At the end away from the motor, a ball screw needs a support that carries it sideways but lets it grow lengthwise. The same piece stops the carriage and holds the end of a sealing strip. Lengths run inward from the base's end, heights from its underside.

- Bearing 26 x 8, axis at height 35, from 8 to 16 in; the screw may grow 0.15.
- Base: seats at height 24, between shoulders at ±38; M5 threads 14 in and 4 mm pins 5.5 in, all at ±32.5. Between the seats is a trough 48 wide, narrowing to 40 at its floor, 11 below them.
- Two bumpers, 16 in diameter, on M3 screws at ±19, height 35; their seat is 19 in. A crash puts 4.6 kN on the pair.
- Strip: underside at height 59.5, over a slot 56 wide that must be closed; clamp screws M4, 5 in, at ±20.
- An end cap seats on the base's end and must not touch this piece.
- Air must pass at both sides.
- Yearly need: 300.

One milled block of 6061-T6 does all three jobs; 300 a year does not justify a casting die. The 26 mm bore, H7 and placed within 0.02 mm of the foot and pin holes, goes right through, so the outer ring can slide.

The crash decides the foot. The 4.6 kN acts 11 mm above the seat and tips the block about its outer edge. The two M5 screws therefore stand near the inner face, 13.7 mm from that edge: 4,600 x 11/13.7/2 = 1.85 kN each. The pins take the shear, 2.3 kN each, which is 2,300/(4 x 5.6) = 103 MPa on the foot, less the pin's chamfer.

Above the foot a tower 55 mm wide fills the 56 mm slot and ends level with the strip's underside, so the strip is clamped on solid metal. Beside the tower the air has a free way. The block ends 0.3 mm inside the base, so the end cap seats on the base alone.

CAD program (CadQuery, mm):

```python
"""Far block.

x runs outward from the block's inner face, so the base's end is at x = 19; the base's underside is z = 0.
"""

import cadquery as cq

AXIS_Z = 35  # screw and motor
LEAD_IN = 0.5  # chamfer of bores, spigots and plate edges
PITCH = {3: 0.5, 4: 0.7}
TAP_DRILL = {3: 2.5, 4: 3.3}
CLEAR = {5: 5.5}
RUN_OUT = 3  # pitches drilled past a blind thread
DOWEL_D = 4
DOWEL_SLIP = DOWEL_D + 0.02  # hole of the piece that lifts off


def pair(x, y):
    return [(x, -y), (x, y)]


RAIL_W = 12
RAIL_Y = 32
SEAT_Z = 24  # milled seat of rails and bearing blocks
SHOULDER_Y = RAIL_Y + RAIL_W / 2
SLOT_Y = 28  # half the slot that the carriage runs in
STRIP_Z = 59.5
FAR_L = 19
SET_BACK = 0.3  # so that the end plates seat on the base
TOWER_Y, FOOT_Y, FOOT_T, BELLY_Y, BELLY_Z = SLOT_Y - 0.5, SHOULDER_Y - 0.1, 6, 19, 16
BLOCK_SCREW_Y = 32.5
FAR_SCREWS, FAR_DOWELS = pair(5, BLOCK_SCREW_Y), pair(FAR_L - 5.5, BLOCK_SCREW_Y)
FAR_BEARING = (10, 26, 8)
BUMPER_THREAD = 7
FAR_BUMPERS = [(-19, 0), (19, 0)]  # meet the nut's flange, between its screws
CLAMP_SCREW_X = 5
CLAMP_SCREW_Y = 20
CLAMP_THREAD = 9


def both_sides(half):
    """A right half's corners, followed by their mirror image."""
    return half + [(-y, z) for y, z in reversed(half)]


def drill_depth(size, thread):
    return thread + RUN_OUT * PITCH[size]


def tapped(places, size, thread):
    """Blind threads with their drilled run-out."""
    return places.cboreHole(TAP_DRILL[size], size, thread, drill_depth(size, thread))


# A bearing block that stands on the rail seats and closes the slot under the strip's end
block = (
    cq.Workplane("YZ")
    .polyline(both_sides([(BELLY_Y, BELLY_Z), (BELLY_Y, SEAT_Z), (FOOT_Y, SEAT_Z), (FOOT_Y, SEAT_Z + FOOT_T),
                          (TOWER_Y, SEAT_Z + FOOT_T), (TOWER_Y, STRIP_Z)]))
    .close()
    .extrude(FAR_L - SET_BACK)
)

foot_top = cq.Workplane("XY", origin=(0, 0, SEAT_Z + FOOT_T))
block = block.copyWorkplane(foot_top).pushPoints(FAR_SCREWS).hole(CLEAR[5])

# the outer ring floats in it
block = (
    block.faces("<X").workplane(origin=(0, 0, AXIS_Z))
    .cskHole(FAR_BEARING[1], FAR_BEARING[1] + 2 * LEAD_IN, 90)
)

block = block.copyWorkplane(foot_top).pushPoints(FAR_DOWELS).cskHole(DOWEL_SLIP, DOWEL_SLIP + 2 * 0.3, 90)

block = tapped(
    block.faces(">Z").workplane(origin=(0, 0, 0)).pushPoints(pair(FAR_L - CLAMP_SCREW_X, CLAMP_SCREW_Y)),
    4, CLAMP_THREAD,
)
block = tapped(
    block.faces("<X").workplane(origin=(0, 0, AXIS_Z)).pushPoints(FAR_BUMPERS),
    3, BUMPER_THREAD,
)

result = block
```
